When the blade of one-handed pruning shears has gone through the stem, this small buffer between the handles ends the stroke, 25.4 mm from the pivot. It is held in a blind hole in one aluminium handle, 3.8 mm wide at the mouth, 3.4 mm at the bottom and 4.2 mm deep, inside a 7.6 mm spot face, and meets the other handle's wall, which stands 3.8 mm from that face on the hole's axis when the tool is closed, and leans 4° to it. A hard squeeze puts 1,100 N on it, under which it may give no more than 1 mm, or the cutting edge runs past the hook; it sees sap, rain and grease, and 100,000 a year are needed.

The 1 mm limit under 1,100 N rules out soft rubber. I use TPU of 55 Shore D, with a modulus of about 130 MPa. A head 7 mm across and 3.6 mm high has a stiffness of 130 × 38.5/3.6 = 1,390 N/mm in plain compression, and friction on its ends raises that to about 1,700 N/mm, so it should give about 0.65 mm, to be tested. It fills the spot face but for 0.3 mm all round, and on its axis leaves a little under 0.2 mm to the opposite wall when the tool is closed, while the wall's lean brings one side of its rim just into contact.

The stem is 3.3 mm thick and 3.4 mm long, so it does not reach the bottom of the hole. Two barbs of 4.1 mm are 0.4 to 0.5 mm larger than the hole where they sit. They hold it without glue.

It is injection moulded in a tool that parts along the axis, which frees the barbs. The rim of the head is rounded by 0.8 mm.

The model, in OpenSCAD:

```openscad
// Bumper. Along x, the barbed stem from x = 0.

$fn = 96;

BUMPER_D = 7;
BUMPER_H = 3.6;
STEM_D = 3.3;
STEM_L = 3.4;
BARB_D = 4.1;
BARBS = 2;
RIM_R = 0.8;

pitch = STEM_L / (BARBS + 0.5);

// Profile points are [radius, position along the axis].
barbs = [
    for (k = [0 : BARBS - 1]) each [
        [STEM_D / 2, (k + 0.5) * pitch],
        [BARB_D / 2, (k + 0.5) * pitch],
        [BARB_D / 2, (k + 0.7) * pitch]
    ]
];

rim = [
    for (a = [0 : 360 / $fn : 90])
        [BUMPER_D / 2 - RIM_R + RIM_R * sin(a), -BUMPER_H + RIM_R - RIM_R * cos(a)]
];

module bumper() {
    rotate([0, 90, 0])
        rotate_extrude()
            polygon([
                [0, -BUMPER_H],
                each rim,
                [BUMPER_D / 2, 0],
                [STEM_D / 2, 0],
                each barbs,
                [STEM_D / 2, STEM_L],
                [0, STEM_L]
            ]);
}

bumper();
```
